- Carries the rating data on the end of a conveyor drum and covers the open casting pockets behind it.
- Datum: drum axis and the cover's outer face.
- It lies in a round recess, 124 mm across and 1 mm deep, and must not stand proud.
- In the middle a seal cap with a 64 mm foot passes through.
- Two oil plugs sit at 47 mm radius, opposite each other, in recesses of 17 mm. They must be reached with the plate in place.
- Behind it, bare metal to rest on: a rim from 119 to 124 mm diameter, a hub up to 68 mm, ribs, and a boss 22 mm wide round each plug recess.
- It turns at 67 rpm; no load beyond daily hosing.
- 3,000 a year.

Nothing loads this plate, so a flat ring of thin aluminium 5052 is enough. At 1 mm, just as thick as the recess is deep, it would stand proud by the thickness of its glue, about 0.1 mm. So the sheet is 0.8 mm, which leaves 0.2 mm for the glue.

It is laser-cut and tumbled; the bare alloy stands the wash water. Cutting and tumbling alone would leave it blank, so the rating data are laser-engraved in its outer face after tumbling, before it is glued in.

The outside is 123.5 mm and the bore 64.5 mm. That leaves 0.25 mm all round at the recess and at the cap's foot, enough to drop the plate in without forcing it. It is glued to the rim, the hub, the ribs and, all round each hole, the plug bosses, so that no water runs through the holes into the pockets; screws would need bosses and more openings for water.

Two 17 mm holes match the plug recesses, so a fitter changes the oil without lifting the plate. They also fix its angle when it is glued.

The part in CadQuery (millimetres):

```python
"""Data plate."""

import cadquery as cq

PLUG_R = 47
PLUG_RECESS_D = 17
PLATE = dict(bore=64.5, d=123.5, width=0.8)  # the recess is 1 deep; the rest is for the glue


def make_washer(bore, d, width):
    return cq.Workplane("XY").circle(d / 2).circle(bore / 2).extrude(width)


# Drawn without the rating data, which are laser-engraved after tumbling
plate = (
    make_washer(**PLATE)
    .faces(">Z")
    .workplane(origin=(0, 0, 0))
    .pushPoints([(PLUG_R, 0), (-PLUG_R, 0)])
    .hole(PLUG_RECESS_D)
)

result = plate
```
